An action camera of 95 g, 65 mm wide, 42 high and 21 deep, hangs beside the pitch motor of a drone's gimbal and needs a holder between the two. With the centre of the motor's face as datum, the motor offers three M2 threads on a 14 mm circle, one of them straight up, and a 5 mm wire passage; the camera's side starts 4.5 mm from that face, its base lies 21 below the axis, and its 1/4-20 tripod socket is 49 from the face, directly below the axis line. The screw for it is a countersunk camera screw with a 90-degree head 9.2 mm across. A motion sensor of 12 x 8 x 1.6 mm must sit on the holder beside the camera, 14.5 below the axis. The axis is 31 mm above ground with the camera tilted 10 degrees down, at least 6 mm must stay free beneath, and a landing loads the camera with 10 N. The yearly need is 100.

One bend joins a motor face to a camera base, so this is an angle cut by laser from 5052-H32 sheet, bent once and anodised.

The upright leg has a 22 mm disc for the motor's screws and the wire passage. It runs down 14 mm wide to a shelf under the camera, whose rounded end carries a 6.6 mm hole, 49 mm from the motor's face.

Sheet of 2 mm is a compromise with the ground. The shelf's underside is 23 mm below the axis, and at 10 degrees of tilt its edge still clears the ground by 7. For the same reason the tripod screw is countersunk flush. In a landing, 10 N at the camera's middle, 37 mm from the motor, gives 370 N mm, or 40 MPa in the 14 x 2 mm leg.

The inside bend radius is 2 mm, so the upright stays flat to 19 mm below the axis. That leaves room for the sensor, in the 2.5 mm gap beside the camera.

The part in FreeCAD (millimetres):

```python
"""Camera cradle. The origin is the centre of the motor's face; x points down, and z from the motor toward the camera."""

import math
import FreeCAD as App
import Part
from FreeCAD import Vector

M2_CLEAR = 2.4
DRIVE_D = 24
DRIVE_L = 18
DRIVE_BORE = 5
DRIVE_PCD = 14
SHELF_W, SHELF_T, TRIPOD_HOLE, TRIPOD_HEAD = 14, 2, 6.6, 9.2  # the camera stiffens its cradle, which is thin to clear the ground
PITCH_Y = 37
CAMERA = (21, 65, 42)
TRIPOD_Y = -30


def polar(r, degrees):
    return r * math.cos(math.radians(degrees)), r * math.sin(math.radians(degrees))


def drive_holes():
    return [polar(DRIVE_PCD / 2, a) for a in (60, 180, 300)]


def link_leg(length, width, thick, disc=True):
    """One leg of a gimbal link, flat: its hub at the origin, running along x to the bend."""
    radius = DRIVE_D / 2 - 1 if disc else width / 2
    side = width / 2
    neck = math.sqrt(radius**2 - side**2)  # where the hub meets the leg's sides
    hub = Part.Arc(Vector(neck, side, 0), Vector(-radius, 0, 0), Vector(neck, -side, 0)).toShape()
    sides = Part.makePolygon([Vector(neck, -side, 0), Vector(length, -side, 0), Vector(length, side, 0), Vector(neck, side, 0)])
    leg = Part.Face(Part.Wire([hub] + sides.Edges)).extrude(Vector(0, 0, thick))

    holes = [Part.makeCylinder((DRIVE_BORE if disc else TRIPOD_HOLE) / 2, thick + 2, Vector(0, 0, -1))]  # a wire way, or the 1/4-20 tripod screw
    if disc:
        holes += [Part.makeCylinder(M2_CLEAR / 2, thick + 2, Vector(x, y, -1)) for x, y in drive_holes()]
    return leg.cut(holes)


CAMERA_LINK = (CAMERA[2] / 2 + SHELF_T, PITCH_Y - DRIVE_L - TRIPOD_Y, SHELF_W, SHELF_T)


def link(sizes, second_disc=True):
    """An angle with a hub on each leg. The first leg lies on z = 0, and the second stands up."""
    first, second, width, thick = sizes
    bend = 2 * thick
    lying = link_leg(first - bend, width, thick)

    x, y = first - bend, width / 2
    section = Part.Face(Part.makePolygon([Vector(x, -y, 0), Vector(x, y, 0), Vector(x, y, thick), Vector(x, -y, thick), Vector(x, -y, 0)]))
    corner = section.revolve(Vector(x, 0, bend), Vector(0, -1, 0), 90)

    standing = link_leg(second - bend, width, thick, second_disc)
    turn = App.Rotation(Vector(0, 0, -1), Vector(0, -1, 0), Vector(-1, 0, 0), "ZXY")
    standing = standing.transformed(App.Placement(Vector(first, 0, second), turn).toMatrix())
    return lying.multiFuse([corner, standing]).removeSplitter()


cradle = link(CAMERA_LINK, False)
head = Part.makeCone(TRIPOD_HEAD / 2, 0, TRIPOD_HEAD / 2, Vector(CAMERA_LINK[0], 0, CAMERA_LINK[1]), Vector(-1, 0, 0))
cradle = cradle.cut(head)  # the screw's head lies flush

result = cradle
Part.show(result)
```
